Design the joint between a camera cradle's upright side arm and the cross tube that carries the camera tray. There is one at each end of the tube, so 120 a year.

From the tube's axis, y horizontal along the arm's inner face, z up:
- Tube: carbon, 22 mm outside, 1 mm wall, square to the arm and ending 0.5 mm short of it.
- Arm: flat aluminium, 2 mm thick, with M3 holes at y -22, z ±11.
- The tube must turn for levelling and then hold.
- Worst load: the camera, 2.5 kg, with its centre 111 mm from the tube's axis and the cradle tilted by 90 degrees. The two joints share the torque.
- Room: 20 mm inward from the arm, and 30 mm below the tube's axis, because of the ground.
- The tube must not be crushed or drilled.

The camera's torque is 2.5 x 9.81 x 0.111 = 2.7 N m, or 1.4 N m per joint, and friction alone must hold it. A slit block does that and lets the tube turn when eased. Acetal is soft enough to spare the carbon, and the shape is routed from 10 mm sheet.

The bore is 22.1 mm. A 2.6 mm slit runs from it to one end, and an M3 screw crosses the slit 19 mm from the tube's axis. At about 800 N it presses the tube from above and below. With a friction of 0.2 that holds 2 x 0.2 x 800 x 0.011 = 3.5 N m, over twice the need.

The two screws to the arm sit on the bore's other side, away from the slit, so they don't hinder its closing. The block is 58 mm long, with at least 6 mm around these two holes, and 38 mm high, so it ends 19 mm below the axis.

CAD program (build123d, mm):

```python
"""End clamp, drawn flat: from the tube's axis, x is the brief's y, y is its z, and z runs along the tube."""

from build123d import *

M3_CLEAR = 3.4
TUBE_PLAY = 0.1  # of the stock tube in the bore, on the diameter
CLAMP_T = 10
SLIT = 2.6
TUBE_D = 22
END_CLAMP_Y, END_CLAMP_H, END_CLAMP_PINCH_Y, END_CLAMP_SCREWS = (-31, 27), 38, 19, [(-22, -11), (-22, 11)]
UP = (0, 0, 1)
RIGHT = (1, 0, 0)
BACK = (0, 1, 0)


def at(x=0, y=0, z=0, up=UP, along=None):
    return Plane((x, y, z), x_dir=along or (BACK if up[0] else RIGHT), z_dir=up).location


def holes(points, diameter=M3_CLEAR):
    with Locations(*points):
        Circle(diameter / 2, mode=Mode.SUBTRACT)


with BuildPart() as clamp:
    with BuildSketch():
        with Locations((sum(END_CLAMP_Y) / 2, 0)):
            RectangleRounded(END_CLAMP_Y[1] - END_CLAMP_Y[0], END_CLAMP_H, 3)
        Circle((TUBE_D + TUBE_PLAY) / 2, mode=Mode.SUBTRACT)
        Rectangle(END_CLAMP_Y[1], SLIT, align=(Align.MIN, Align.CENTER), mode=Mode.SUBTRACT)
        holes(END_CLAMP_SCREWS)
    extrude(amount=CLAMP_T)
    with Locations(at(END_CLAMP_PINCH_Y, END_CLAMP_H / 2, CLAMP_T / 2, BACK)):
        Hole(M3_CLEAR / 2)

result = clamp.part
```
